- Insulating cover for the post of a pole-mounted 12 kV fuse cutout. It keeps water off the post's core.
- Datum: post axis, z = 0 at the lower end, x toward the fuse.
- Core: glass-epoxy rod, 24 mm across, z = 8 to 342. Steel sockets, 36 mm across, at z = 5 to 33 and 317 to 345. Each has a lug, 28 × 10 mm, toward +x at its outer end.
- Steel sleeve: 29 mm across from z = 147 to 203, and 36 mm from 165 to 185. An earthed strap, 30 mm wide and 8 mm thick, leaves it toward −x at z = 175.
- Lugs stay bare beyond x = 39, the strap beyond x = −45.
- Creepage from each lug to the strap: at least 300 mm. Impulse 110 kV, power frequency 40 kV.
- Decades of sun, rain, ice and road dust.
- 20,000 a year.

Lugs and a strap stick out of this core on two sides, so no ready-made sleeve could slip over it and seal. Silicone rubber is therefore injected round the finished core. It also stands up to sun and rain.

- **Creepage:** five sheds of 90 mm give 5 × 55 = 275 mm on each side of the strap. The bare shank and collars between them bring the path to about 400 mm.
- **Mould:** it parts through the axis, in the plane of lugs and strap. The sheds thin from 7.5 mm at the root to 2.6 mm at the rim, so they draw out of their grooves. Their rims are rounded.
- **Cover:** the 35 mm shank leaves 3 mm over the sleeve's ends and 5.5 mm over the rod. Collars of 45 mm put 4.5 mm over the sockets and the sleeve's wide band.
- **Exits:** rubber runs out along each lug to x = 32 and along the strap to x = −40, 3.5 mm thick at the sides. This lengthens the path that water would have to creep along the metal.

The part in CadQuery (millimetres):

```python
"""Housing."""

from math import cos, radians, sin
import cadquery as cq

LENGTH, SHANK_D, COLLAR_D, COLLAR_H, WAIST_H = 350, 35, 45, 36, 38
MIDDLE = LENGTH / 2
SHED_D, SHED_PITCH, SHEDS, SHED_STARTS = 90, 22, 5, (49, 206)
SHED_RIM, SHED_TOP, SHED_UNDER = 2.6, 5.5, 2  # rim thickness; the root's height above and below the rim
NOSE_X, NOSE_W, NOSE_H = 32, 35, 19  # rubber over each lug's root
BOOT_X, BOOT_W, BOOT_H = 40, 37, 16  # rubber over the strap's root
ROD_D, ROD_Z = 24, 8
SOCKET_D, SOCKET_H = 36, 28
SLEEVE_D, SLEEVE_H = 36, 20  # the band that takes the strap and its welds
CRIMP_D, SLEEVE_L = 29, 56  # a thin collar at each end stands clear of the welds for the crimping dies
LUG_Z, LUG_T, LUG_W, LUG_L = 5, 10, 28, 76.5
STRAP_T, STRAP_W = 8, 30
STRAP_SADDLE = 13


def outline(corners):
    """A face through corners (x, y) or (x, y, radius)."""
    points = [c[:2] for c in corners]
    sketch = cq.Sketch().polygon(points + points[:1])
    for x, y, radius in (c for c in corners if len(c) == 3):
        sketch = sketch.reset().vertices(cq.selectors.NearestToPointSelector((x, y, 0))).fillet(radius)
    return sketch.reset()


def make_end_fitting():
    lug = (
        cq.Workplane("YZ", origin=(0, 0, LUG_Z + LUG_T / 2))
        .rect(LUG_W, LUG_T)
        .extrude(LUG_L)
        .edges("|X")
        .fillet(1.5)
    )
    socket = (
        cq.Workplane("XY", origin=(0, 0, LUG_Z))
        .circle(SOCKET_D / 2)
        .extrude(SOCKET_H)
        .edges(">Z")
        .fillet(3)
    )
    return socket.union(lug)


def crimped_core():
    """What stands in the mould of the housing."""
    middle = cq.Workplane("XY", origin=(0, 0, MIDDLE))
    rod = middle.circle(ROD_D / 2).extrude(MIDDLE - ROD_Z, both=True)
    crimp = middle.circle(CRIMP_D / 2).extrude(SLEEVE_L / 2, both=True)
    sleeve = middle.circle(SLEEVE_D / 2).extrude(SLEEVE_H / 2, both=True)
    strap = (
        cq.Workplane("YZ", origin=(-STRAP_SADDLE, 0, MIDDLE))
        .rect(STRAP_W, STRAP_T)
        .extrude(-BOOT_X)
    )
    fitting = make_end_fitting()
    return (
        rod.union(crimp)
        .union(sleeve)
        .union(strap)
        .union(fitting)
        .union(fitting.mirror("XY", (0, 0, MIDDLE)))
    )


shed_outline = outline([
    (0, -SHED_UNDER - 4), (SHANK_D / 2, -SHED_UNDER - 4), (SHANK_D / 2, -SHED_UNDER, 2.5), (SHED_D / 2, -SHED_RIM / 2, 1.2),
    (SHED_D / 2, SHED_RIM / 2, 1.2), (SHANK_D / 2, SHED_TOP, 3), (SHANK_D / 2, SHED_TOP + 4), (0, SHED_TOP + 4),
])
shed = cq.Workplane("XZ").placeSketch(shed_outline).revolve(360, (0, 0, 0), (0, 1, 0))

flank = COLLAR_D / 2 * cos(radians(80)), COLLAR_D / 2 * sin(radians(80))
end = (
    cq.Workplane("XY")
    .polyline([flank, (flank[0], -flank[1]), (NOSE_X, -NOSE_W / 2), (NOSE_X, NOSE_W / 2)])
    .close()
    .extrude(NOSE_H)
    .edges("|Z and >X")
    .fillet(3)
    .union(cq.Workplane("XY").circle(COLLAR_D / 2).extrude(COLLAR_H))
    .edges("<Z or >Z")
    .fillet(2)
)

waist = (
    cq.Workplane("XY", origin=(0, 0, MIDDLE))
    .circle(COLLAR_D / 2)
    .extrude(WAIST_H / 2, both=True)
    .edges("<Z or >Z")
    .fillet(2)
)
housing = (
    cq.Workplane("YZ", origin=(0, 0, MIDDLE))
    .rect(BOOT_W, BOOT_H)
    .extrude(-BOOT_X)
    .edges()
    .fillet(2.5)
    .union(waist)
    .union(cq.Workplane("XY").circle(SHANK_D / 2).extrude(LENGTH))
    .union(end)
    .union(end.mirror("XY", (0, 0, MIDDLE)))
)
for start in SHED_STARTS:
    for i in range(SHEDS):
        housing = housing.union(shed.translate((0, 0, start + i * SHED_PITCH)))

result = housing.cut(crimped_core())
```
